This folding arm joins a drone's hull to one rotor. Datum: the point on the fold axis level with a catch ball; x toward the rotor, z up. Angles are seen from above, in mm.

- The nose lies 65° clockwise from x; the fold axis leans 9° toward it.
- Pin: 3.95 diameter. Hull faces lie 2.9 above and 7.3 below the datum along the axis.
- The arm folds 113.6° anticlockwise. A 4 mm ball, pressed in with 20 N from 155° clockwise, must hold it at both ends against 0.08 N·m.
- Open, it meets a hull stop 7 to 9.4 ahead of the axis, whose face lies 2.2 from the axis on the ball's side.
- Motor: x 106, seat at z -5.7, four M2 screws on a 12 circle, can 20.2 in diameter.
- A leg hangs under the motor and brings 20 N upward at x 120.
- Inside: six leads from the hinge, a 28 x 6 lamp board, and a 25 long lens in the front side from x 50. A cover closes it from below.
- The leads leave the hull's duct between two ribs on the lower hull face, 1.9 high. They lie 0.1 to 1.7 and 5 to 7.3 ahead of the axis, and end 5.1 and 2.2 short of it on the ball's side.
- 50,000 a year.

Leads must be laid in from below and the arm must be light and stiff, so it is an inverted channel with 1.2 mm walls, 12 to 13 mm wide and nearly 14 deep from x 25 on. Between there and the hinge it has a neck about 10 wide and 12 deep. Glass-filled nylon takes the hinge's wear and the landing load.

The outer end is a 24.6 mm cup. Its deck seats the motor, and its wall stands about 0.8 mm clear of the turning can.

The knuckle has a 6.5 mm radius. Two notches, 1.1 mm deep with flanks at 55°, catch the ball: 20 N x tan 35° x 7.9 mm gives 0.11 N·m before friction, above the 0.08 needed. An ear beside the knuckle meets the hull's stop.

The knuckle is hollow round a central hub, with a window in its rim, so the leads pass round the pin while the arm folds. The 4.0 mm pin bore leans 9° against the mould's opening, so it is drilled afterwards in a jig.

A slotted rib at x 37 holds the leads' tie. Bosses take the cover's two screws.

CAD program (FreeCAD, mm):

```python
"""Front left arm. The brief's datum lies at z 44.6 here, on the same x and y."""

import math

import FreeCAD as App
import Part
from FreeCAD import Vector

WALL = 1.2
RIB = 1.0
DRAFT, PIN_DRAFT, SHUT_OFF = 1.0, 0.6, 3.2  # the last on the edges of openings, where the mould's halves shut on each other
CORNER_R = 0.6
BOSS = 4.2
PILOT = 1.35
WELL_DEPTH = 1.5
WELL_FLOOR = 1.0
KNUCKLE_R, KNUCKLE_BOSS, KNUCKLE_OVER, WIRE_WINDOW = 6.5, 6.5, 2.8, 2.7
PIN_BORE = 4
NOTCH_DEPTH = 1.1
NOTCH_FLANK = 55
DUCT = (1.3, 5)
STOP_REACH = 2.2
EAR = (7, 9.4)
BUNDLE_OFFSET = 3
WIRE_PITCH = 0.85
COMB_AT = 37
PIVOT_Z, LEAN, UNDER, HEADING, LENGTH, POD = 44.6, 9, 7.2, -25, 106, 30
FOLD, WINDOW, LAMP, SCREW = 113.6, 118, (50, 75, -1), 46
ROWS = [(0, -5.6, 3.5, None, None), (11, -6.2, 3.5, None, None), (13, -6.2, 3.5, 34.2, None), (20, -6.2, 3.6, 34.1, None), (25, -6.3, 6.8, 34, 47.6),
        (88, -6.4, 5.2, 33.1, 47), (95, -5.8, 5.2, 30.3, 45), (97, -5.8, 5.2, 30.3, 45)]
ARM_CHAMFER = 0.6
POD_D, POD_HEIGHT, POD_DECK, POD_TURN, POD_SCREW_R, LEAD_SLOT_R = 24.6, 15.9, 8.9, 12, 7.6, 8.9
LENS_HEIGHT = 6.5
LAMP_BOARD = (28, 6, 0.8)
LAMP_PEG = 22
TONGUE_WIDTH = 6.6
TONGUE_T = 1.5
MOTOR_SCREW_R = 6

O, X, Z = Vector(0, 0, 0), Vector(1, 0, 0), Vector(0, 0, 1)
# the fold's frame: its origin is where the detent meets the axis
HINGE = App.Placement(Vector(0, 0, PIVOT_Z), App.Rotation(Z, -HEADING) * App.Rotation(X, LEAN))
POD_FRAME = App.Placement(Vector(LENGTH, 0, POD), App.Rotation(Z, POD_TURN))


def slope(degrees):
    return math.tan(math.radians(degrees))


def polar(r, degrees):
    return r * math.cos(math.radians(degrees)), r * math.sin(math.radians(degrees))


def span(u0, u1, v0, v1):
    """The corners of a rectangle between two pairs of limits."""
    return [(u0, v0), (u1, v0), (u1, v1), (u0, v1)]


def around(u, v, width, height):
    return span(u - width / 2, u + width / 2, v - height / 2, v + height / 2)


def profile(corners, z, inset=0, r=0):
    """A wire at z from corners (u, v), rounded by r, with its outline moved in by inset."""
    turning = sum(a[0] * b[1] - a[1] * b[0] for a, b in zip(corners, corners[1:] + corners[:1]))
    corners, marks = corners if turning > 0 else corners[::-1], []
    for before, here, after in zip(corners[-1:] + corners[:-1], corners, corners[1:] + corners[:1]):
        into = Vector(here[0] - before[0], here[1] - before[1], 0).normalize()
        out = Vector(after[0] - here[0], after[1] - here[1], 0).normalize()
        at = Vector(here[0], here[1], z) + Vector(-into.y - out.y, into.x + out.x, 0) * (inset / (1 + into.dot(out)))
        if r:
            radius = r - inset
            reach = radius * math.tan(into.getAngle(out) / 2)
            middle = at + (out - into).normalize() * (math.hypot(radius, reach) - radius)
            marks.append((at - into * reach, middle, at + out * reach))
        else:
            marks.append((at,))
    edges = []
    for here, after in zip(marks, marks[1:] + marks[:1]):
        if len(here) > 1:
            edges.append(Part.Arc(*here).toShape())
        edges.append(Part.LineSegment(here[-1], after[0]).toShape())
    return Part.Wire(edges)


def flat_sided(wires):
    """A ruled loft whose flat sides are true planes."""
    faces = []
    for face in Part.makeLoft(wires, True, True).Faces:
        corners = [v.Point for v in face.OuterWire.OrderedVertexes]
        if isinstance(face.Surface, Part.BSplineSurface) and len(corners) == 4:
            u0, u1, v0, v1 = face.ParameterRange
            u, v = (u0 + u1) / 2, (v0 + v1) / 2
            centre, normal = face.valueAt(u, v), face.normalAt(u, v)
            if all(abs((c - centre).dot(normal)) < 1e-7 for c in corners):
                face = Part.Face(Part.makePolygon(corners + corners[:1]))
        faces.append(face)
    return Part.Solid(Part.Shell(faces))


def prism(corners, start, end, draft=0, r=0):
    """A sketch at start, extruded to end; it narrows by the draft on its way."""
    first = profile(corners, start, 0, r)
    if not draft:
        return Part.Face(first).extrude(Vector(0, 0, end - start))
    return flat_sided([first, profile(corners, end, abs(end - start) * slope(draft), r)])


def peg(u, v, start, end, d, draft=0, seam=0):
    """A round feature of diameter d at start, which narrows by the draft toward end; its seam lies at the given angle."""
    height, base = abs(end - start), Vector(u, v, min(start, end))
    if not draft:
        return Part.makeCylinder(d / 2, height, base)
    radii = [d / 2, d / 2 - height * slope(draft)]
    if end < start:
        radii.reverse()
    return Part.makeCone(radii[0], radii[1], height, base).rotated(base, Z, seam)


def ruled(sections):
    """A loft with straight sides through sections, each a list of points."""
    return flat_sided([Part.makePolygon([Vector(*p) for p in s + s[:1]]) for s in sections])


def turn_z(shape, degrees):
    return shape.rotated(O, Z, degrees)


def on_pod(shape):
    return shape.transformed(POD_FRAME.toMatrix())


def rounded_room(d, start, end):
    """A round pocket from start, with a fillet at its floor."""
    room = peg(0, 0, start, end, d, DRAFT)
    return room.makeFillet(CORNER_R, [e for e in room.Edges if abs(e.CenterOfMass.z - end) < 0.001])


def hinge_level(y, w):
    """The height at y from the pivot of the plane that lies w along the fold's axis."""
    return PIVOT_Z + w / math.cos(math.radians(LEAN)) + y * slope(LEAN)


def arm_level(u, v, z, top):
    """A row's bottom or top at v: the given height, or just inside the knuckle's face."""
    y = u * math.sin(math.radians(HEADING)) + v * math.cos(math.radians(HEADING))
    return hinge_level(y, KNUCKLE_OVER - 0.15 if top else 0.15 - UNDER) if z is None else z


def arm_row(u):
    """Front, back and bottom of the arm at u."""
    for a, b in zip(ROWS, ROWS[1:]):
        if a[0] <= u <= b[0]:
            return tuple(None if None in (p, q) else p + (q - p) * (u - a[0]) / (b[0] - a[0]) for p, q in zip(a[1:4], b[1:4]))


def arm_beam(inset):
    """The arm's skin, or the channel inside it, which is open below."""
    sections = []
    for u, front, back, z0, z1 in ROWS:
        points = []
        for v, way in ((front + inset, 1), (back - inset, -1)):
            bottom, top = arm_level(u, v, z0, False) - inset, arm_level(u, v, z1, True) - inset * 1.05
            up = v + way * (top - bottom) * slope(DRAFT)
            crown = arm_level(u, up + way * ARM_CHAMFER, z1, True) - inset * 1.05
            points += [(u, v, bottom), (u, up, crown - ARM_CHAMFER), (u, up + way * ARM_CHAMFER, crown)][::way]
        sections.append(points)
    return ruled(sections)


def under_knuckle(w):
    """All that lies below the plane w along the fold's axis."""
    return Part.makeBox(40, 40, 20, Vector(-20, -20, w - 20)).transformed(HINGE.toMatrix())


def knuckle_drum(r, seam=0):
    """An upright drum of radius r at the detent's height."""
    return peg(0, 0, PIVOT_Z - 12, PIVOT_Z + 6, 2 * (r + 12 * slope(DRAFT)), DRAFT, seam)


def wire_window():
    """The opening in the knuckle's rim, which clears the duct's ribs over the whole fold."""
    centre = Vector(0, (UNDER - 1) * math.sin(math.radians(LEAN)), 0)
    shut = [centre + App.Rotation(Z, -WINDOW).multVec(Vector(-r, WALL - DUCT[0], 0) - centre) for r in (3.5, 11)]
    corners = [(-STOP_REACH + 0.02, -1), (-STOP_REACH + 0.02, -9), (-11, -9), (-11, 11), (shut[1].x, shut[1].y), (shut[0].x, shut[0].y)]
    return turn_z(prism(corners, PIVOT_Z - 12, PIVOT_Z), -HEADING).common(under_knuckle(WIRE_WINDOW - UNDER))


def lens_notch():
    """The lamp lens's place in the arm's wall, open below; its ends lean"""
    start, end, side = LAMP
    tops, sections = [arm_row(u)[2] + LENS_HEIGHT for u in (start, end)], []
    for drop in (0, 10):
        lean = (drop - LENS_HEIGHT / 2) * slope(SHUT_OFF)
        ends = [(start - lean, tops[0] - drop), (end + lean, tops[1] - drop)]
        sections.append([(u, side * v, z) for v, way in ((1.5, 1), (8.5 + lean, -1)) for u, z in ends[::way]])
    return ruled(sections)


def arm_hollows():
    """All that is cored out of an arm from below."""
    front, back = ROWS[-1][1:3]
    way = arm_beam(WALL)
    way = way.cut(on_pod(peg(0, 0, POD_HEIGHT + 3, -2, POD_D + 0.3, PIN_DRAFT)))
    way = way.cut(peg(0, 0, PIVOT_Z + 6, PIVOT_Z - 12, 2 * KNUCKLE_R - 0.2, PIN_DRAFT, 180))
    mouth = [(u, arm_row(u)[side] + (WALL + 0.05) * (1 - 2 * side)) for u, side in ((2, 0), (8, 0), (8, 1), (2, 1))]
    low = prism(mouth, PIVOT_Z - 12, PIVOT_Z, PIN_DRAFT).fuse(knuckle_drum(KNUCKLE_R - WALL))
    return way.multiFuse([
        on_pod(rounded_room(POD_D - 2 * WALL, -1, POD_DECK - WALL)),
        prism(span(LENGTH - 14, LENGTH - 8, front + WALL + 0.1, back - WALL - 0.1), POD - 1, POD + POD_DECK - WALL - 0.1, DRAFT),
        low.common(under_knuckle(WIRE_WINDOW - UNDER + 0.1)),
        knuckle_drum(KNUCKLE_R - NOTCH_DEPTH - RIB, 90 - HEADING).common(under_knuckle(KNUCKLE_OVER - WALL)),
        wire_window(),
        lens_notch(),
        on_pod(prism(span(9, 14, -TONGUE_WIDTH / 2 - 0.05, TONGUE_WIDTH / 2 + 0.05), POD_DECK - WALL - 0.05, -1, -SHUT_OFF)),
    ])


def arm_blank():
    """The left arm as moulded: an inverted channel from the knuckle to the motor's pod."""
    z = PIVOT_Z
    middle = round(sum(arm_row(SCREW + LAMP_PEG / 2)[:2]) / 2, 1)

    # the ear that meets the hull's buttress when the arm is open
    ear = [(-STOP_REACH - 0.02, -KNUCKLE_R + 1), (-STOP_REACH - 0.02, -EAR[1]), (5.6, -EAR[1]), (6.2, -EAR[1] + 0.6), (0, -KNUCKLE_R + 1)]
    knuckle = knuckle_drum(KNUCKLE_R, -90 - HEADING).fuse(turn_z(prism(ear, z - 12, z + 6, PIN_DRAFT), -HEADING))
    knuckle = knuckle.common(under_knuckle(KNUCKLE_OVER)).cut(under_knuckle(-UNDER))

    hub = turn_z(peg(0, 0.3, z + 4, z - 12, KNUCKLE_BOSS + 0.2, PIN_DRAFT, 90), -HEADING)
    # a web that braces the hub against the rim
    hub = hub.fuse(turn_z(prism(span(2, KNUCKLE_R - 0.6, -0.8, 0.8), z + 4, z - 12, PIN_DRAFT), 32 - HEADING))
    # a web on the side toward which the long bore leans
    hub = hub.fuse(turn_z(prism(span(-2, 2, 1, 4.8), z + 4, z - 12, PIN_DRAFT, 1), -HEADING))
    hub = hub.common(under_knuckle(KNUCKLE_OVER - WALL / 2)).cut(under_knuckle(-UNDER))

    cup = peg(0, 0, 0, POD_HEIGHT, POD_D, DRAFT)
    cup = cup.makeFillet(0.35, [e for e in cup.Edges if isinstance(e.Curve, Part.Circle)])

    piece = arm_beam(0).fuse(knuckle).fuse(on_pod(cup))
    piece = piece.cut(on_pod(rounded_room(POD_D - 2 * WALL - 0.3, POD_HEIGHT, POD_DECK)))
    piece = piece.cut(arm_hollows())
    piece = piece.fuse(hub)

    # detent notches for the open and the folded arm
    apex = KNUCKLE_R - NOTCH_DEPTH
    notch = prism([(apex, 0), (apex + 3, -3 * slope(NOTCH_FLANK)), (apex + 3, 3 * slope(NOTCH_FLANK))], z + 5, z - 2, PIN_DRAFT / 1.2)
    for turn in (0, FOLD):
        piece = piece.cut(turn_z(notch, 180 - HEADING - turn))

    # the slotted rib behind which the wires' tie seats
    across, level = middle - BUNDLE_OFFSET, ROWS[-3][4] - 4.05
    front, back, _ = arm_row(COMB_AT)
    comb = prism(span(COMB_AT - WALL, COMB_AT, front + WALL / 2, back - WALL / 2), ROWS[-4][4] - WALL / 2, level - 2, PIN_DRAFT)
    comb = comb.cut(prism(around(COMB_AT, across, 4, 2 * WIRE_PITCH + 0.2), level - 3, level + 1.6, PIN_DRAFT))
    piece = piece.fuse(comb)

    # bosses for the cover's screws, and a post that holds the lamp board's far end down
    roof, seat = ROWS[-3][4] - WALL / 2, WELL_DEPTH + WELL_FLOOR + TONGUE_T
    board = round(arm_row(SCREW)[2] + WELL_DEPTH + WELL_FLOOR, 1) + LAMP_BOARD[2]
    for boss in (
        peg(SCREW, middle, roof, board, BOSS - 0.3, PIN_DRAFT),
        peg(SCREW + LAMP_PEG - 2.4, middle, roof, board + 0.05, 1.8, PIN_DRAFT),
        on_pod(peg(POD_SCREW_R, 0, POD_DECK - WALL / 2, seat, BOSS - 0.3, PIN_DRAFT)),
    ):
        piece = piece.fuse(boss)
    piece = piece.cut(peg(SCREW, middle, board, roof - WALL, PILOT + 0.1, PIN_DRAFT))
    piece = piece.cut(on_pod(peg(POD_SCREW_R, 0, 0, POD_DECK, PILOT)))

    deck = POD_DECK - WALL, POD_DECK
    openings = [peg(0, 0, *deck, 5.6), prism(around(-LEAD_SLOT_R, 0, 2.8, 4.4), *deck, r=1)]
    for k in range(4):
        openings.append(peg(*polar(MOTOR_SCREW_R, 45 + 90 * k), *deck, 2.2))
    for opening in openings:
        piece = piece.cut(on_pod(opening))
    return piece


def pivot_bore():
    """The pin's bore, with a countersink on the side from which the pin comes."""
    d, depth, sink = PIN_BORE, UNDER + KNUCKLE_OVER + 0.5, PIN_BORE + 0.6
    end = (sink - d) / 2
    bore = Part.makeCone(sink / 2 + 0.9, d / 2, end + 0.9, Vector(0, 0, -0.9))
    bore = bore.fuse(Part.makeCylinder(d / 2, depth - end, Vector(0, 0, end)))
    mouth = HINGE * App.Placement(Vector(0, 0, KNUCKLE_OVER), App.Rotation(X, 180))
    return bore.transformed(mouth.toMatrix())


result = arm_blank().cut(pivot_bore()).removeSplitter()
Part.show(result)
```
